Two steel plates, each 2.75 mm thick, lie face to face and form the pivot of a small hand-held skin cutter. The pin that joins them for good must let the upper plate turn through 120 degrees with no more than 0.05 mm of play, stay fast in the lower one, and hold the two snugly together. Taking the contact plane as datum, the upper hole is 3.5 mm and the lower 3 mm; both open into 90 degree countersinks, 5 mm across at the outer faces. A finger rests on those faces, so nothing may stand proud. The pin carries 175 N sideways at the contact plane, is steamed at 134 °C, and is needed 120,000 times a year.

A pin that fills both countersinks needs a metal that can be headed cold, so I take soft stainless 430. One head and the step are formed from wire, and the second head is set in place on an orbital riveter.

The upper plate runs on a ground journal of 3.47 mm, which leaves 0.03 mm of play. The tail is 3 mm and fills the lower hole. Shear on it is 175 / 7.07 = 25 MPa.

The journal ends 0.2 mm above the contact plane. If it reached the lower plate, its shoulder would take the setting force and the plates could stay loose. A setting force of 3.5 kN puts 495 MPa on the tail but 370 MPa on the journal, so the tail swells first.

Both heads are 4.8 mm across, flush, with a 0.1 mm land in place of a feather edge.

The model, in OpenSCAD:

```openscad
// Rivet.

$fn = 96;

THICK = 5.5;
RIVET_HEAD = 4.8;                           // flush heads in 90 degree countersinks
SINK = 5;
BORE = 3.5;                                 // the upper plate runs on the rivet's ground journal
PLAY = 0.03;
RIVET_TAIL = 3;                             // set fast in the lower plate
DRAW = 0.2;                                 // the journal ends short of the contact plane, so that setting draws the plates together
TOP = THICK / 2;

head = RIVET_HEAD / 2;
land = (SINK - RIVET_HEAD) / 2;
journal = (BORE - PLAY) / 2;
tail = RIVET_TAIL / 2;

rotate_extrude()
    polygon([
        [0, -TOP], [head, -TOP], [head, land - TOP], [tail, SINK / 2 - tail - TOP], [tail, DRAW], [journal, DRAW],
        [journal, TOP - SINK / 2 + journal], [head, TOP - land], [head, TOP], [0, TOP],
    ]);
```
